The guards of a large gear hobbing machine stand on a raised rim. This part is the rim under an end wall, 2,800 mm long; both ends of the machine use it. Sizes are inward from the wall's outer face, and down from the wall's foot.

- Wall: 2 mm sheet with a 55 mm inward flange. M8 screws go down through it, 35 mm in, at the middle and at 575 and 1,150 mm to each side.
- Floor: 140 mm down, the part carries the edge of an oil pan from 90 mm in, or at the other end a floor plate from 280 mm in. Floor joists butt against its inner edge at 320 mm.
- Legs: at one end, two of 40 mm diameter stand under it, centred 280 mm in; at the other, one under each corner joint.
- Corners: side rims of the same height meet it squarely and are welded on. Their lower ledge ends 200 mm in from the side wall's outer face.
- Load: about 2 kN of wall, doors and roof, by estimate.
- Our brake bends up to 4 m. We need 24 a year.

Wall and floor need two ledges at different heights, and one bent sheet gives both. It is 4 mm S235, laser cut and bent three times. At 2.8 m it fits the 4 m brake in one piece.

The upper ledge is 140 mm wide and carries the wall. Its M8 threads are tapped straight into the sheet: 4 mm / 1.25 mm pitch is three turns, enough to hold a guard down, and no loose nuts are needed under the ledge.

From there the face drops 85 mm, slopes 45 mm inward, and ends in the lower ledge. That ledge runs on to 320 mm, so it covers the legs, whose far side is at 300 mm, and gives the joists an edge to be welded to.

At both corners the flats are cut to a 45 degree mitre to meet the side rims. On the lower ledge the mitre meets theirs as far as 200 mm in; beyond that its edge stays free. The bends stop short of the mitre, so the laser's square cut is enough and no edge has to be bevelled. Paint follows after welding.

CAD program (CadQuery, mm):

```python
"""End rim."""

import cadquery as cq

PAN_Z = 830
RIM_SHEET = 4
RIM_BEND = 6
GUARD_HALF = 1400
GUARD_FOOT = 970
X = cq.Vector(1, 0, 0)


def mitred(line, half, t, r):
    """A folded sheet along x with its ends cut square to the metal: the flats' inner edges lie on mitres of 45 degrees, and the bends stop short of them."""
    points = [cq.Vector(0, y, z) for y, z in line]
    normals = [X.cross(b - a).normalized() for a, b in zip(points, points[1:])]
    centres = [p + (m + n) * ((r + t) / (1 + m.dot(n))) for p, m, n in zip(points[1:], normals, normals[1:])]

    # The ends of each flat, on its inner face
    starts = [points[0] + normals[0] * t, *[c - n * r for c, n in zip(centres, normals[1:])]]
    stops = [*[c - n * r for c, n in zip(centres, normals)], points[-1] + normals[-1] * t]

    sheet = cq.Workplane("XY")
    for a, b, n in zip(starts, stops, normals):
        width = (b - a).Length
        flat = (
            cq.Workplane(cq.Plane(origin=a - n * t, xDir=X, normal=n))
            .polyline([(a.y - half, 0), (half - a.y, 0), (half - b.y, width), (b.y - half, width)])
            .close()
            .extrude(t)
        )
        sheet = sheet.union(flat)

    for c, m, n in zip(centres, normals, normals[1:]):
        middle = (m + n).normalized()
        inner = [(p.y, p.z) for p in (c - d * r for d in (m, middle, n))]
        outer = [(p.y, p.z) for p in (c - d * (r + t) for d in (m, middle, n))]
        bend = (
            cq.Workplane("YZ")
            .moveTo(*inner[0])
            .threePointArc(inner[1], inner[2])
            .lineTo(*outer[2])
            .threePointArc(outer[1], outer[0])
            .close()
            .extrude(half - max(inner[0][0], inner[2][0]), both=True)
        )
        sheet = sheet.union(bend)
    return sheet


def make_end_rim():
    """The black channel under a wall, mitred at both ends.

    The origin lies on the shop floor, below the middle of the wall's outer face; y runs inward, z up, and the wall's foot is at z = 970.
    """
    under = PAN_Z - RIM_SHEET
    rim = mitred([(140, GUARD_FOOT), (0, GUARD_FOOT), (0, GUARD_FOOT - 85), (45, under), (320, under)], GUARD_HALF, RIM_SHEET, RIM_BEND)

    # Tapped holes for the M8 sill screws
    taps = (
        cq.Workplane("XY", origin=(0, 35, GUARD_FOOT))
        .rarray((GUARD_HALF - 250) / 2, 1, 5, 1)
        .circle(8 / 2)
        .extrude(-2 * RIM_SHEET)
    )
    return rim.cut(taps)


result = make_end_rim()
```
